- One of eight uprights that carry a drone's electronics shelf above its batteries.
- Datum: top of the deck, on the pillar's axis. The shelf's underside is at 222 mm.
- Deck, 6 mm thick, and shelf, 4 mm thick, each have a 6.6 mm hole on the axis. They are reached from below and from above.
- The nearest battery's side is 13 mm from the axis. At two of the eight, a sheet-steel partition stands closer, 11.6 mm from the axis.
- Each pillar carries about 0.5 kg. A hard landing makes that some 85 N.
- The propeller blades beat at 64 Hz in hover. The shelf must not sway at that rate.
- The shelf comes off for service. While it is on, the gaps round its edges are 11 mm at most, too narrow to work a spanner below it.
- 240 a year.

Strength hardly matters at 85 N; sideways stiffness does. Hexagon bar of 6061, 16 mm across flats, has a second moment of about 3,940 mm⁴. With both ends held firmly, a 222 mm length gives 12 x 69,000 x 3,940 / 222³ = 298 N/mm. With 0.5 kg on it that is 123 Hz. Joints and shelf give as well, so I expect nearer 80 Hz, still above the blades' 64; a tap test must confirm it.

Across its corners the bar measures 18.5 mm, which leaves almost 4 mm to the battery and 2.4 mm to the partition.

Each end has an M6 thread 15 mm deep. An M6 x 16 screw engages by 10 mm through the deck and 12 mm through the shelf, without bottoming. The flats take a spanner while the deck's screws are tightened, before the shelf goes on. Later none gets in, so the deck's screws must be at least as tight as the shelf's: they and the pillar's grip on the deck then keep it from turning when the shelf's screws are undone. Sawing, facing and tapping are all it needs, and the bar keeps its drawn faces under the anodising.

The model, in FreeCAD:

```python
"""Shelf pillar."""

import math

import FreeCAD as App
import Part
from FreeCAD import Vector

UNDER_DECK, DECK_T = 722, 6
DECK = UNDER_DECK + DECK_T
SHELF_Z = 950
PILLAR_AF = 16
PILLAR_L = SHELF_Z - DECK
PITCH = {3: 0.5, 4: 0.7, 5: 0.8, 6: 1, 8: 1.25, 10: 1.5}
Z = Vector(0, 0, 1)


def bore(shape, at, way, d, depth):
    """A flat-bottomed hole, from at along way."""
    return shape.cut(Part.makeCylinder(d / 2, depth, at, way))


def drill_depth(d, depth):
    return depth + 3 * PITCH[d]


def tapped(shape, at, way, d, depth):
    """A blind thread, from at along way, and its core hole."""
    shape = bore(shape, at, way, d, depth)
    return bore(shape, at, way, d - PITCH[d], drill_depth(d, depth))


PILLAR_THREAD = 15
across = PILLAR_AF
length = PILLAR_L
d = 6
depth = PILLAR_THREAD

radius = across / 2 / math.cos(math.radians(30))
corners = [
    Vector(radius * math.cos(math.radians(60 * i)), radius * math.sin(math.radians(60 * i)), 0)
    for i in range(6)
]
bar = Part.Face(Part.makePolygon(corners + corners[:1])).extrude(Z * length)
bar = tapped(bar, Vector(0, 0, 0), Z, d, depth)
bar = tapped(bar, Vector(0, 0, length), Vector(0, 0, -1), d, depth)

result = bar
Part.show(result)
```
